The angle sensor at the back of a servo motor is a loose ring that is turned until its signal is right, then fixed for good. Three of your clamps hold it, each under one M2 screw with a 4 mm head. That makes 45,000 a year.

Measure radii from the motor axis and heights from the clamp's seat. The ring's rim has a radius of 13.25 mm, and its face stands 0.15 mm above the seat. Above the rim the ring narrows to a radius of 12 mm; do not touch that part, as the windings are there. The screw is at a radius of 15.2 mm. The seat is a round recess 8 mm across and 0.4 mm deep, centred on the screw, but it ends at a radius of 17.2 mm, where its deck ends. A cover's wall stands at a radius of 18 mm.

The ring weighs 29 g and must turn freely while the screws are loose. The space is dry but warm.

A flat plate with one hole is enough, because the 0.15 mm step does the clamping. As the screw tightens, the plate tips onto the deck's outer edge and presses on the edge of the rim. The deck's edge is 2 mm from the screw and the rim's edge 1.95 mm, so the rim takes about half of the screw's force. That is ample for a 29 g ring.

The plate is a 5 mm disc with the hole in its middle, so it runs from radius 12.7 to 17.7 mm however it is turned. It overlaps the rim by 0.55 mm, reaches 0.5 mm past the deck's edge, stays 0.7 mm off the narrow part and clears the cover by 0.3 mm. Its edge is 2.5 mm from the screw's axis, inside the recess's 4 mm.

It is round because nothing stops it turning with the screw. An oblong plate 5 mm wide with 1 mm corners, from radius 12.2 to 17.5 mm, would overlap the rim by 1.05 mm, but it clears only while it lies square and the right way round. At about 11° a corner touches the narrow part, and further round it would reach radius 11.7 mm, 0.3 mm too far in. Fitted back to front, its corners reach radius 18.3 mm, 0.3 mm into the cover's wall.

It is pierced and blanked in one stroke from 0.8 mm stainless 304, which needs no plating. Both faces are alike, so it cannot be fitted upside down.

CAD program (build123d, mm):

```python
"""Resolver clamp.

The origin is on the screw's axis, 15.2 mm from the motor axis. Z = 0 is the plate's underside.
"""

from build123d import *

M2_CLEAR = 2.2
CLAMP_T, CLAMP_D = 0.8, 5                       # round, as it can turn with its screw

with BuildPart() as clamp:
    Cylinder(CLAMP_D / 2, CLAMP_T, align=(Align.CENTER, Align.CENTER, Align.MIN))
    Hole(M2_CLEAR / 2)

result = clamp.part
```
